A small stepper turns a tuning vane inside a microwave chamber, through a plastic stem. This part joins the motor to the underside of the chamber. Datum: the centre of the motor's face, z up.

- Motor: 28 mm square, pilot 22 mm across and 2 mm high, four M2.5 threads on a 23 mm square. Its steel shaft ends at z = 20.
- The chamber's flat underside has holes on the same 23 mm square. The shaft must end at least 5 mm below it.
- The stem's collar, 20 mm across, turns between z = 10 and 25.
- An M5 index sensor points at the collar from the side, at z = 15.
- Torque is at most 0.06 N m.
- One per instrument, 300 a year.

This is a spacer with a bore, so it is turned from 6061 bar and then drilled in a jig. Its height is 26 mm: the steel shaft ends 6 mm below the chamber, and the stem's collar turns with 1 mm above it.

One straight 22.2 mm bore does two jobs. It centres on the motor's 22 mm pilot and leaves 1.1 mm round the 20 mm collar. The outside is 40 mm, just over the motor's 39.6 mm diagonal. At the four 2.9 mm through-holes that leaves 2.3 mm of wall outside and 3.7 mm inside, plenty for 0.06 N m.

Long screws can pass from the chamber straight into the motor and clamp all three parts, so the housing needs no threads for them. Its only thread is the radial M5 hole at 15 mm for the sensor.

The model, in CadQuery:

```python
"""Tuner housing. It holds the motor so low that its steel shaft stays out of the field."""

import cadquery as cq

CLEARANCE = {1.6: 1.8, 2: 2.4, 2.5: 2.9, 2.9: 3.4, 3: 3.4, 4: 4.5}
LOAD_Z = 120
GUIDE_WALL = 8
UNDER_Z = LOAD_Z - GUIDE_WALL
TUNER_DROP = 26
INDEX_Z = UNDER_Z - TUNER_DROP + 15
NEMA11_HOLES = 23

housing = (
    cq.Workplane("XY")
    .circle(20)
    .circle(11.1)
    .extrude(TUNER_DROP)
    .faces(">Z")
    .workplane(origin=(0, 0, TUNER_DROP))
    .rarray(NEMA11_HOLES, NEMA11_HOLES, 2, 2)
    .hole(CLEARANCE[2.5])
)

# M5 for the index sensor
index_hole = (
    cq.Workplane("YZ", origin=(-10, 0, INDEX_Z - UNDER_Z + TUNER_DROP))
    .circle(5 / 2)
    .extrude(-11)
)

result = housing.cut(index_hole)
```
